The crown of a punch press is a welded box round the crankshaft; this part closes its top and takes the pull of four 48 mm tie rods, up to 230 kN each, through 90 mm round nuts. From the middle of its top face, with y away from the flywheel, the rods stand at x ±279.4, y ±508 mm, each inside a 203.2 x 152.4 mm box post with 15.9 mm walls that ends under the part. On top it holds four M24 studs for the motor at x -140 and 120, y -540 and -130 mm, and M10 screws for a valve (100, 45 and 195), a regulator (-340, -450 and -350) and an air receiver (±155, 355). A guard sheet hangs on the edge at the flywheel end by two M8 screws at x ±120 mm. The finished crown, about 1,700 kg, is lifted by this part. Yearly need: 24.

Each nut presses over a hollow post, so the lid must bridge the opening. I take 50.8 mm S235 plate. Half the rod's pull, 115 kN, acts 45 mm inside the post's wall: 5.2 kN m over the 153 mm left beside the rod hole, or about 79 MPa.

The plate is flame cut to 772 x 1,178 mm. That is 5 mm beyond the posts all round, which leaves a ledge for an outside fillet weld. The rod holes are 50 mm, 1 mm clear of the rod on each side.

The motor's studs get M24 threads right through the plate. Four more M24 holes at x ±280, y ±315 mm take eye bolts for lifting the crown. The M10 holes, and the two M8 holes at half thickness in the edge, are blind. All are drilled in a jig before welding, and the lid is painted with the crown.

The model, in FreeCAD:

```python
"""Crown lid. The origin is the middle of its underside, THICK below the brief's; x and y are the same."""

from math import radians, tan

import FreeCAD as App
import Part
from FreeCAD import Vector

WINDOW = 355.6
BOX_W = 203.2
BOX_D = 152.4
BOX_R = 22
CORNER_X, CORNER_Y = (WINDOW + BOX_W) / 2, 508
OUTER_X = CORNER_X + BOX_W / 2
OUTER_Y = CORNER_Y + BOX_D / 2
THICK, LIP = 50.8, 5  # the lid's plate; how far a flange stands out
TIE_HOLE = 50
SURGE_Y = 355
SURGE_D = 270
STUD_D = 24
GUARD_T = 3.04
VALVE_X = 100
VALVE_Y = 120
VALVE = 120
MANIFOLD_X = -340
MANIFOLD_Y = -400
MANIFOLD = 70
PITCH = {8: 1.25, 10: 1.5}

STUDS = [(x, y) for y in (-540, -130) for x in (-140, 120)]
SHIELD_SCREWS = [(x, -OUTER_Y - LIP - GUARD_T, THICK / 2) for x in (-120, 120)]
VALVE_SCREWS = [
    (VALVE_X, VALVE_Y - VALVE / 2 - 15, THICK + 12),
    (VALVE_X, VALVE_Y + VALVE / 2 + 15, THICK + 12),
    (MANIFOLD_X, MANIFOLD_Y - MANIFOLD / 2 - 15, THICK + 12),
    (MANIFOLD_X, MANIFOLD_Y + MANIFOLD / 2 + 15, THICK + 12),
    (-SURGE_D / 2 - 20, SURGE_Y, THICK + 12),
    (SURGE_D / 2 + 20, SURGE_Y, THICK + 12),
]


def tap(d, length):
    """A blind tapped hole down from the origin, with its drill point."""
    pitch = PITCH[d]
    thread = length + 2 * pitch
    core = (d - pitch) / 2
    depth = length + 4 * pitch
    down = Vector(0, 0, -1)
    return Part.makeCylinder(d / 2, thread, Vector(0, 0, 0), down).multiFuse([
        Part.makeCylinder(core, depth - thread, Vector(0, 0, -thread), down),
        Part.makeCone(core, 0, core / tan(radians(59)), Vector(0, 0, -depth), down),
    ])


def holes(d, places):
    """Through holes in the lid, one at each (x, y)."""
    return [Part.makeCylinder(d / 2, THICK, Vector(x, y, 0)) for x, y in places]


lid = Part.makeBox(
    2 * (OUTER_X + LIP), 2 * (OUTER_Y + LIP), THICK, Vector(-OUTER_X - LIP, -OUTER_Y - LIP, 0)
)
upright = [e for e in lid.Edges if e.BoundBox.ZLength > THICK / 2]
lid = lid.makeFillet(BOX_R + LIP, upright)

cuts = holes(TIE_HOLE, [(x, y) for x in (-CORNER_X, CORNER_X) for y in (-CORNER_Y, CORNER_Y)])
cuts += holes(STUD_D, STUDS)
# for the eye bolts that lift the crown
cuts += holes(STUD_D, [(x, y) for x in (-280, 280) for y in (-315, 315)])

valve_tap = tap(10, 30)
cuts += [valve_tap.translated(Vector(*place)) for place in VALVE_SCREWS]

shield_tap = tap(8, 16).rotated(Vector(0, 0, 0), Vector(1, 0, 0), 90)
cuts += [shield_tap.translated(Vector(*place)) for place in SHIELD_SCREWS]

result = lid.cut(cuts)
Part.show(result)
```
